In a pet hair roller, a drum rocks 40 degrees either way as the cloth drags it. It carries the working surfaces and holds the collected hair.

From the drum's axis and mid-length, with the drum centred:
- Bearings: 6.3 mm holes in two cheeks, with thrust faces at ±84.8 mm and outer faces at ±87.7. Grooves 6.1 mm wide lead to them from the cloth side, their floors running from ±87.0 at the mouth to ±86.4.
- Stops: cheek edges from ±85.4 outward, between 15.5 and 19.8 mm radius, parallel to the 40 degree lines and 2.5 mm beyond them.
- Two cloth pads, 166 mm long and 2 mm thick, 13 to 101 degrees from straight down on each side; outer face at 20 mm radius.
- Two blades at ±41.3 mm, with feet 80 × 5.5 × 1.3 mm and five 3 mm studs at 17.5 pitch; the barbs need a 2 mm wall.
- Hard surfaces stay within 19.8 mm radius.
- Drag: 15 N at 27 mm radius.
- Open upward for emptying; 300,000 a year.

A trough answers both jobs: working surfaces outside, hair inside. It is moulded in ABS and cored from its open side, with a slide at each end.

The outside radius is 19.5 mm and the bore 16 mm. Beds at 18 mm radius sink the pads so that 0.5 mm stands proud. The blades' recesses, cut to the same height, leave the 2 mm wall that the studs need. The stud holes are countersunk to lead the barbs in. Two partitions tie the trough's walls together against bowing.

Stubs of 6 mm reach ±87.9 mm, 1.5 mm past the grooves' inner floors, so the cheeks spread and snap back. A bevel on the leading side starts them. The body ends at ±84.3 mm, with 0.5 mm of play a side.

A lug 5 mm wide at each end lands flat on the stops. If one takes all the drag, it sees 15 × 27 / 17.75 = 23 N; at its 5 × 2.9 mm root that is 6 MPa at most.

CAD program (CadQuery, mm):

```python
"""Drum. The rocking trough: beds for pads and blades outside, the bin inside.

Drawn upside down: +z points to the cloth, and the trough opens toward -z.
"""

from math import cos, radians, sin, sqrt, tan
import cadquery as cq

WALL = 2
PLAY = 0.3
DRAFT, RIB_DRAFT, EDGE_R = 1, 0.5, 1
HIGH, DEEP, FAR = 20, -45, 150  # beyond the drum
RIB_TIP = 1
DRUM_HALF = 84.3
DRUM_R = 19.5
BED_R = 18
BORE_R, DRUM_RIM, PARTITION_X, LUG_W, LUG_END = 16, -4, 27.5, 5, 87.5
STUB_R = 3
STUB_END = 87.9
STUB_BEVEL = 0.9
PAD_L = 166
PAD_ARC = (13, 101)
BLADE_X = 41.3
FOOT_L = 80
FOOT_W = 5.5
STUD_R = 1.5
STUD_COUNT = 5
STUD_PITCH = 17.5
STUD_BARB = 0.5
SIDES = (-1, 1)


def lean(height, angle=DRAFT):
    return height * tan(radians(angle))


def polar(radius, angle):
    """(y, z) at an angle from +z toward +y."""
    return radius * sin(radians(angle)), radius * cos(radians(angle))


def band(y0, y1, z0, z1=HIGH, draft=0):
    """A rectangle in the side view; with draft it narrows toward z1."""
    step = lean(abs(z1 - z0), draft)
    return cq.Workplane("YZ").polyline([(y0, z0), (y1, z0), (y1 - step, z1), (y0 + step, z1)]).close()


def plate(view, half, level, grows, x=0):
    """A side view drawn out with draft: half holds at that level, and grows toward +z (1) or -z (-1)."""
    edge = [(half + lean(grows * (z - level), RIB_DRAFT), z) for z in (DEEP - 1, HIGH + 1)]
    outline = edge + [(-u, z) for u, z in edge[::-1]]
    sides = cq.Workplane("XZ").polyline(outline).close().extrude(FAR, both=True)
    return view.extrude(half + 1, both=True).intersect(sides).translate((x, 0, 0))


def drum_room():
    foot = BORE_R + lean(1 - DRUM_RIM)
    view = (
        cq.Workplane("YZ")
        .moveTo(-BORE_R, 0)
        .threePointArc((0, BORE_R), (BORE_R, 0))
        .lineTo(foot, DRUM_RIM - 1)
        .lineTo(-foot, DRUM_RIM - 1)
        .close()
    )
    return plate(view, DRUM_HALF - WALL + 0.2, 0, -1)


# the stop lugs
lugs = (
    cq.Workplane("XY", origin=(0, 0, BORE_R + PLAY))
    .box(2 * LUG_END, LUG_W, DRUM_R - BORE_R - 2 * PLAY, centered=(True, True, False))
    .edges("|Z")
    .fillet(EDGE_R)
)

rim_y = sqrt(DRUM_R**2 - DRUM_RIM**2)
drum = (
    cq.Workplane("YZ")
    .moveTo(-rim_y, DRUM_RIM)
    .threePointArc((0, DRUM_R), (rim_y, DRUM_RIM))
    .close()
    .extrude(DRUM_HALF, both=True)
    .union(lugs)
    .union(cq.Workplane("YZ").circle(STUB_R).extrude(STUB_END, both=True))
)

room = drum_room()
for side in SIDES:
    room = room.cut(plate(band(-FAR, FAR, -DRUM_RIM), RIB_TIP / 2, -DRUM_RIM, 1, side * PARTITION_X))
drum = drum.cut(room)

land, height = polar(BED_R, PAD_ARC[0])
bed = plate(
    band(land - PLAY / 2 + lean(height - DRUM_RIM + 1), FAR, DRUM_RIM - 1, HIGH, -DRAFT),
    PAD_L / 2 + 0.1,
    0,
    1,
).cut(cq.Workplane("YZ").circle(BED_R).extrude(DRUM_HALF + WALL, both=True))
drum = drum.cut(bed).cut(bed.mirror("XZ"))

# a bevel on each stub's leading side
bevel = (
    cq.Workplane("XZ")
    .polyline([
        (STUB_END - STUB_BEVEL, -STUB_R),
        (STUB_END, -STUB_R),
        (STUB_END, 2 * STUB_BEVEL - STUB_R),
    ])
    .close()
    .extrude(STUB_R, both=True)
)
drum = drum.cut(bevel).cut(bevel.mirror("YZ"))

stub_bore = (
    cq.Workplane("YZ", origin=(DRUM_HALF, 0, 0))
    .circle(STUB_R / 2)
    .extrude(2 * (STUB_END - DRUM_HALF))
)
drum = drum.cut(stub_bore).cut(stub_bore.mirror("YZ"))

feet = (
    cq.Workplane("XY", origin=(0, 0, BED_R))
    .pushPoints([(side * BLADE_X, 0) for side in SIDES])
    .slot2D(FOOT_L + PLAY, FOOT_W + PLAY / 2)
    .extrude(WALL)
)
drum = drum.cut(feet)

studs = [
    (side * BLADE_X + (i - (STUD_COUNT - 1) / 2) * STUD_PITCH, 0)
    for side in SIDES
    for i in range(STUD_COUNT)
]
drum = (
    drum.copyWorkplane(cq.Workplane("XY", origin=(0, 0, BED_R)))
    .pushPoints(studs)
    .cskHole(2 * (STUD_R + 0.05), 2 * (STUD_R + STUD_BARB + 0.05), 60, depth=2 * WALL)
)

result = drum
```
